Housing of an air gripper whose two fingers each move 35 mm. Origin mid-body, X toward the cube, Z across. 400 a year.

- Two pistons, 45 mm, 11 thick, at X 34, pull inward along Z at up to 7 bar. Each has an inner nose, 20 × 3.5; on one sits a ring magnet, 35 × 3, for the sensor.
- Glands: 14 deep, flange 60 × 5, four M3 on 53.
- Four rods along Z at X −33 and −5, Y ±18; bushes 23 outside, wipers 26 × 4, and sintered filter discs 23 × 3 that close the bores' tails. Each bush takes 540 N.
- Pinion, 20 × 12, at X −33, axis along X, on an M6 shoulder screw; 22 mm cap behind.
- Hanger behind: M6, Y ±23, Z ±45.
- On top: valve M4, X −19, Z ±30; sensor M3, X 22, Z 2.5 and 37.5; air M5, X 34, Z 0 and ±51.5.
- Closed fingers stand at Z ±74; the cube starts at X 67.
- Wet grit.

Each cylinder needs 14 mm for its gland, 11 for the piston and 35 for the stroke: 60 mm. Two of them, with an 8 mm web as inner stop, make the body 128 mm wide. With the gland flanges it ends 5 mm short of the closed fingers. The web has a 38 mm hole for the pistons' noses and the 35 mm magnet on one of them; the middle air port opens into it and drives both apart.

I mill it from a solid 6061-T6 block of 128 by 66 by 128 mm, because a casting's pores could leak air. The bores are hard anodised against wear.

Four 23 mm bores run right through for the bushes, with wiper seats at one end. Height is tight: 3.5 mm of wall remains outside the bores and 2 mm at the wipers. The pinion drops in from behind through a 22 mm pocket.

The cylinder's thinnest outer wall, 7.5 mm, sees 0.7 × 22.5 / 7.5 = 2 MPa.

The part in build123d (millimetres):

```python
"""Gripper body."""

import math
from types import SimpleNamespace as Sizes
from build123d import *

FLIP = Rot(180, 0, 0)
BACKWARD = Rot(0, -90, 0)
UPWARD = Rot(-90, 0, 0)
PITCH = {3: 0.5, 4: 0.7, 5: 0.8, 6: 1, 8: 1.25, 10: 1.5, 12: 1.75, 16: 2, 20: 2.5}
LEAD_IN = 0.5
STOCK = 3
BLANKED = 22
TOOL_FLANGE = Sizes(d=63, t=16, pilot=31.5, pcd=50, screw=6, dowel=6)  # ISO 9409-1-50-4-M6
HANGER = Sizes(t=12, outline=[(0, 0, 41), (62, -52, 16), (110, -56, 12), (110, 56, 12), (62, 52, 16)], screws=(46, 90), eyes=[(40, 27), (40, -27)], eye=14)
GRIPPER = Sizes(length=128, height=66, width=128, drop=90, stroke=35, open=109)
CYLINDER = Sizes(x=34, bore=45, rod=12, piston=11, nose=3.5, web=8, web_hole=38, groove=41, groove_width=3.2, cord=2.5, port=5, screw=6, magnet=(20, 35, 3))
GLAND = Sizes(flange=60, t=5, length=14, nose=3, pcd=53, screw=3, seals=(8.5, 10), wiper=(12, 18, 4))
RACK = Sizes(d=20, play=0.07, x=-33, length=136, module=1, pinion=18, width=12, axle=8, screw=8, washer=(8.4, 16, 1.6), gaps=range(-2, 14))
GUIDE = Sizes(x=-5, bush=(20, 23, 10), at=(-24, 50), wiper=(20, 26, 4), filter=3, filter_grip=0.15)  # the plain rod's place; bushes, wiper and breather of each rack and rod
VALVE = Sizes(length=116, width=30, height=44, x=-10, screws=60, outlets=34, inlet=26, socket=-10)
SENSOR = Sizes(length=56, width=9, height=7, x=22)


def polar(r, angle):
    return r * math.cos(math.radians(angle)), r * math.sin(math.radians(angle))


def up(z):
    return Pos(0, 0, z)


def turn(angle):
    return Rot(0, 0, angle)


def ring(at, pcd, count, start=None):
    """Places on a bolt circle; unless told otherwise they straddle X."""
    return [at * Pos(*polar(pcd / 2, (180 / count if start is None else start) + 360 * k / count)) for k in range(count)]


def corners(at, size):
    return [at * Pos(i * size[0] / 2, j * size[1] / 2) for i, j in ((1, 1), (-1, 1), (-1, -1), (1, -1))]


def spun(*points):
    """A solid of revolution about Z through corners (r, z) or (r, z, fillet)."""
    face = Face(Wire.make_polygon([(p[0], 0, p[1]) for p in points]))
    for r, z, radius in (p for p in points if len(p) == 3):
        face = face.fillet_2d(radius, [face.vertices().sort_by_distance((r, 0, z))[0]])
    return Solid.revolve(face, 360, Axis.Z)


def rod(d, z0, z1, bore=0):
    return spun((bore / 2, z0), (d / 2, z0), (d / 2, z1), (bore / 2, z1))


def machine(piece, kind, places, cutter, **sizes):
    piece.cuts = [*getattr(piece, "cuts", []), Sizes(kind=kind, places=places, **sizes)]
    add([at * cutter for at in places], mode=Mode.SUBTRACT, clean=False)


def finished(piece):
    part = piece.part
    part.cuts, part.turning = getattr(piece, "cuts", []), getattr(piece, "turning", None)
    return part


def spot_face(piece, places, d, height=2 * STOCK):
    """A round flat, cleared to that height above it."""
    machine(piece, "bore", [at * up(height) for at in places], rod(d, -height, 0), d=d, depth=height, fit=False, lead_in=False)


def bore(piece, at, d, start, end, fit=False, lead_in=True):
    """A bore between two depths; a fit is H7 and has a lead-in."""
    depth, r, lead_in = end - start, d / 2, fit and lead_in
    mouth = [(r, -LEAD_IN), (r + LEAD_IN, 0)] if lead_in else [(r, 0)]
    machine(piece, "bore", [at * up(-start)], spun((0, -depth), (r, -depth), *mouth, (0, 0)), d=d, depth=depth, fit=fit, lead_in=lead_in)


def drill_point(d, depth, jig=False):
    """140 degrees on the mill, 118 in a jig."""
    return (0, -depth - d / 2 * math.tan(math.radians(31 if jig else 20))), (d / 2, -depth)


def drill(piece, places, d, depth, ream=False, jig=False):
    machine(piece, "ream" if ream else "drill", places, spun(*drill_point(d, depth, jig), (d / 2, 0.5), (0, 0.5)), d=d, depth=depth, jig=jig)


def tap(piece, places, d, depth, jig=False):
    """A metric coarse thread; its core hole runs two pitches deeper."""
    core, deep = round(d - PITCH[d] + 0.01, 1), depth + 2 * PITCH[d]
    cutter = spun(*drill_point(core, deep, jig), (core / 2, -depth), (d / 2, -depth), (d / 2, 0.5), (0, 0.5))
    machine(piece, "tap", places, cutter, d=d, depth=depth, core=core, deep=deep, jig=jig)


JAWS = [Pos(), FLIP]
GLAND_Z = GRIPPER.width / 2 - GLAND.length
PISTON_Z = GLAND_Z - CYLINDER.piston - CYLINDER.nose
GRIPPER_TOP = UPWARD * up(GRIPPER.height / 2)
AIR_PORTS = [Pos(CYLINDER.x, 0, side * (GLAND_Z + GLAND.nose / 2)) * GRIPPER_TOP for side in (1, 0, -1)]  # the middle one opens, the outer two close
JAW_SENSOR = Pos(SENSOR.x, 0, PISTON_Z + CYLINDER.nose - (CYLINDER.magnet[2] + GRIPPER.stroke) / 2) * GRIPPER_TOP  # over the middle of the magnet's travel
VALVE_SEAT = GRIPPER_TOP * Pos(VALVE.x, 0)
ROD_Y = RACK.module * (RACK.pinion / 2 - 1) + RACK.d / 2
FINGER_RODS = [(RACK.x, ROD_Y), (GUIDE.x, -ROD_Y)]
RACK_WAYS, GUIDE_WAYS = ([jaw * Pos(*at) * turn(-90) for jaw in JAWS] for at in FINGER_RODS)
PINION_AXIS = Pos(RACK.x, 0, 0) * BACKWARD * turn(90)
GRIPPER_BACK = Pos(-GRIPPER.length / 2, 0, 0) * BACKWARD * turn(90)


def sensor_screws(at):
    return ring(at, GRIPPER.stroke, 2, 90)


def valve_screws(at):
    """They stand over the wall between the rack's bore and the rod's."""
    return ring(at * Pos((RACK.x + GUIDE.x) / 2 - VALVE.x, 0), VALVE.screws, 2, 90)


with BuildPart() as block:
    Box(GRIPPER.length, GRIPPER.height, GRIPPER.width)
    mouths, depth = [jaw * Pos(CYLINDER.x, 0, GRIPPER.width / 2) for jaw in JAWS], (GRIPPER.width - CYLINDER.web) / 2
    for mouth in mouths:
        bore(block, mouth, CYLINDER.bore, 0, depth, fit=True)
        tap(block, ring(mouth, GLAND.pcd, 4), GLAND.screw, 8)
    bore(block, mouths[0], CYLINDER.web_hole, depth, depth + CYLINDER.web + 0.5)
    for mouth in (at * up(GRIPPER.width / 2) for at in RACK_WAYS + GUIDE_WAYS):
        drill(block, [mouth], GUIDE.bush[1], GRIPPER.width + 0.5, ream=True)
        bore(block, mouth, GUIDE.wiper[1], 0, GUIDE.wiper[2], fit=True)
    floor = PINION_AXIS * up(-RACK.width / 2)
    spot_face(block, [floor], BLANKED, (GRIPPER.length + RACK.width) / 2 + RACK.x)
    tap(block, [floor], 6, 13)
    drill(block, AIR_PORTS, 3, (GRIPPER.height - CYLINDER.web_hole) / 2 + 1)
    tap(block, AIR_PORTS, CYLINDER.port, 6.5)
    tap(block, sensor_screws(JAW_SENSOR), 3, 7)
    tap(block, valve_screws(VALVE_SEAT), 4, 8)
    tap(block, corners(GRIPPER_BACK, HANGER.screws), TOOL_FLANGE.screw, 14.5)

result = finished(block)
```
